- Last gear and output shaft of a servo. It also turns the position sensor. Heights in mm from the end face of the spigot it rests on.
- Spigot: 5.1 across, standing 3.1 above a 6.2 pedestal.
- Sensor shaft: 3.0 with flats 2.0 apart, from -0.3 to 3.8; no play allowed.
- Driving pinion: 13 teeth, module 0.5, 25 degrees, 11.25 away, from -1.9 to 2.6. Above it, a wheel of radius 7.25 from 2.6 to 5.4.
- Upper bearing: from 6.0 to 8.2, for a 6.0 journal. Cover top at 9.4.
- Horn: 25-tooth spline, 5.9 over 5.3, up to 13.1; 2.6 self-tapping screw.
- Stop faces 1.5 beyond the ±100 degree radii (0 is away from the pinion), from radius 4.9, heights 2.7 to 6.0.
- Ratio 32:13. Stall 0.38 N m, with 38 N sideways 1.1 below the tip.
- -20 to 60 °C, greased; 200,000 a year.

Gear, journal, spline and stop tab must agree in angle and run true, so they are one acetal moulding. At stall the teeth carry 380 / 8 = 47.5 N over a 4.2 mm face, 4.1 mm of it in mesh. The weakest round section, the 5.3 mm spline root with its 2.1 mm screw hole, sees about 13 MPa in torsion.

The bore runs on the spigot with 0.06 mm of play. Above it a slot takes the sensor's shaft. A slot moulded with draft would leave play, so four small ribs stand 0.04 mm into the flats and crush to fit. The slot ends 2 mm below the screw hole.

A shoulder at 5.8 mm leaves 0.2 mm of end play under the bearing. The 7.2 mm hub passes the neighbouring wheel by 0.4 mm. The stop tab is 3 mm wide and grows from web, hub and rim together. A dish 2.2 mm deep thins the web to 2 mm between hub and teeth.

CAD program (build123d, mm):

```python
"""Output gear. Z = 0 is the underside of its teeth, 2 mm below the spigot's end face; constants named _Z count from the underside of the servo."""

import math
from collections import namedtuple
from build123d import *

DRAFT = 0.5
FIT = 0.05  # a side, round the sensor's shaft
LEAD_IN = 0.3
Stage = namedtuple("Stage", "module pinion wheel pressure_angle shift pinion_thinning wheel_thinning")
STAGE_4 = Stage(0.5, 13, 32, 25, 0, 0.1, 0)
OUTPUT_Z, OUTPUT_FACE = 26.6, 4.2
OUTPUT_DISH = (7.2, 11.6, 2.2)
COLLAR_D, COLLAR_H = 8.8, 0.6
SHOULDER_Z, JOURNAL_D = 34.4, 6.0
STOP_TAB_W, STOP_TAB_R, STOP_TAB_Z = 3.0, 6.9, 34.0
SPLINE_TEETH, SPLINE_D, SPLINE_ROOT_D, SPLINE_Z, TIP_Z = 25, 5.9, 5.3, 38.0, 41.7
HORN_HOLE_D, HORN_HOLE_DEPTH = 2.1, 7.0
EDGE_R = 0.6
SPIGOT_D = 5.1
SPIGOT_Z = 28.6
SPIGOT_PLAY = 0.06
CRUSH = 0.04  # how far a crush rib stands into what it grips
POT_W = 11.0
POT_SHAFT_D, POT_FLATS, POT_SHAFT_Z, POT_PLAY = 3.0, 2.0, 32.4, 0.15
SLOT_RIB_R, SLOT_RIB_L, SLOT_RIB_PITCH = 0.2, 2.2, 1.4
ON_TOP = (Align.CENTER, Align.CENTER, Align.MAX)


def lean(height, angle=DRAFT):
    return height * math.tan(math.radians(angle))


def level(z):
    return Plane.XY.offset(z)


def downward(sketch):
    """The same sketch facing down, so that it is extruded and drafted toward the bottom."""
    return [-face for face in sketch.faces()]


def circles(part, z, *diameters):
    """The circular edges of these diameters at height z."""
    return part.edges().filter_by(GeomType.CIRCLE).filter_by(lambda e: abs(e.arc_center.Z - z) < 0.01 and any(abs(2 * e.radius - d) < 0.1 for d in diameters))


def tip_radius(stage, pinion=False):
    return stage.module * (stage.pinion / 2 + 1 + stage.shift if pinion else stage.wheel / 2 + 1 - stage.shift)


def disc(z, diameter, x=0.0):
    with BuildSketch(level(z)) as sketch:
        with Locations((x, 0)):
            Circle(diameter / 2)
    return sketch.sketch


def oblong(z, x0, x1, y0, y1):
    with BuildSketch(level(z)) as sketch:
        with Locations(((x0 + x1) / 2, (y0 + y1) / 2)):
            Rectangle(abs(x1 - x0), abs(y1 - y0))
    return sketch.sketch


def teeth(z, stage, pinion=False, gap_first=False):
    """Involute teeth with round roots. A tooth points along +X, or with gap_first a gap along -X."""
    count, shift, thinning = (stage.pinion, stage.shift, stage.pinion_thinning) if pinion else (stage.wheel, -stage.shift, stage.wheel_thinning)
    module, pressure = stage.module, math.radians(stage.pressure_angle)
    base_r = module * count / 2 * math.cos(pressure)
    tip_r = tip_radius(stage, pinion)
    root_r = tip_r - 2.25 * module
    foot_r = max(base_r, root_r + 0.25 * module)
    pitch = 2 * math.pi / count

    def half_tooth(r):
        roll = math.acos(min(base_r / r, 1))
        return (math.pi / 2 + 2 * shift * math.tan(pressure) - thinning) / count + math.tan(pressure) - pressure - math.tan(roll) + roll

    def polar(r, angle):
        return r * math.cos(angle), r * math.sin(angle)

    radii = [foot_r + (tip_r - foot_r) * share for share in (0, 0.2, 0.55, 1)]
    middle = gap_first * (math.pi + pitch / 2)
    rising = [polar(r, middle - half_tooth(r)) for r in radii]
    falling = [polar(r, middle + half_tooth(r)) for r in reversed(radii)]
    with BuildLine() as tooth:
        Spline(rising)
        ThreePointArc(rising[-1], polar(tip_r, middle), falling[0])
        Spline(falling)
        ThreePointArc(falling[-1], polar(root_r, middle + pitch / 2), polar(foot_r, middle + pitch - half_tooth(foot_r)))
    with BuildSketch(level(z)) as outline:
        make_face([edge.rotate(Axis.Z, 360 * k / count) for k in range(count) for edge in tooth.edges()])
    return outline.sketch


web = OUTPUT_FACE - OUTPUT_DISH[2]
thrust, shoulder, spline, tip = (z - OUTPUT_Z for z in (SPIGOT_Z, SHOULDER_Z, SPLINE_Z, TIP_Z))
with BuildPart() as gear:
    extrude(teeth(0, STAGE_4), amount=OUTPUT_FACE)
    extrude(downward(disc(OUTPUT_FACE, OUTPUT_DISH[1])), amount=OUTPUT_DISH[2], taper=DRAFT, mode=Mode.SUBTRACT)
    extrude(downward(disc(0, COLLAR_D)), amount=COLLAR_H, taper=30)
    extrude(disc(web, OUTPUT_DISH[0]), amount=shoulder - web, taper=DRAFT)
    fillet(circles(gear, web, *OUTPUT_DISH[:2]), EDGE_R)
    extrude(oblong(web, -STOP_TAB_R, 0, -STOP_TAB_W / 2, STOP_TAB_W / 2), amount=STOP_TAB_Z - OUTPUT_Z - web, taper=DRAFT)
    extrude(disc(shoulder, JOURNAL_D), amount=spline - shoulder)

    # Spline, with a lead-in for the horn, and the hole for the horn's screw
    with BuildPart():
        step = 360 / SPLINE_TEETH
        corners = ((SPLINE_ROOT_D, -0.42), (SPLINE_D, -0.1), (SPLINE_D, 0.1), (SPLINE_ROOT_D, 0.42))
        with BuildSketch(level(spline)):
            Polygon(*[Vector(d / 2, 0).rotate(Axis.Z, (k + share) * step) for k in range(SPLINE_TEETH) for d, share in corners], align=None)
        extrude(amount=tip - spline)
        with Locations((0, 0, tip)):
            Cone((SPLINE_D - LEAD_IN) / 2 + lean(tip - spline, 30), (SPLINE_D - LEAD_IN) / 2, tip - spline, align=ON_TOP, mode=Mode.INTERSECT)
    extrude(downward(disc(tip, HORN_HOLE_D)), amount=HORN_HOLE_DEPTH, taper=DRAFT, mode=Mode.SUBTRACT)
    extrude(downward(disc(tip, HORN_HOLE_D + 2 * LEAD_IN)), amount=2 * LEAD_IN, taper=45, mode=Mode.SUBTRACT)

    # Bore for the spigot, and the slot whose four crush ribs turn the potentiometer without lost motion
    extrude(disc(-COLLAR_H, SPIGOT_D + SPIGOT_PLAY), amount=thrust + COLLAR_H, mode=Mode.SUBTRACT)
    extrude(disc(-COLLAR_H, SPIGOT_D + 2 * LEAD_IN), amount=LEAD_IN, taper=45, mode=Mode.SUBTRACT)
    slot_depth = POT_SHAFT_Z + LEAD_IN - SPIGOT_Z
    with BuildSketch(level(thrust)):
        Circle(POT_SHAFT_D / 2 + FIT + lean(slot_depth))
        Rectangle(POT_W, POT_FLATS + POT_PLAY + 2 * lean(slot_depth), mode=Mode.INTERSECT)
    extrude(amount=slot_depth, taper=DRAFT, mode=Mode.SUBTRACT)
    extrude(disc(thrust, POT_SHAFT_D + 2 * LEAD_IN), amount=3 * LEAD_IN, taper=45, mode=Mode.SUBTRACT)
    with Locations((0, 0, thrust + slot_depth)):
        with GridLocations(SLOT_RIB_PITCH, POT_FLATS + 2 * (SLOT_RIB_R - CRUSH), 2, 2):
            Cylinder(SLOT_RIB_R, SLOT_RIB_L, align=ON_TOP)

result = gear.part
```
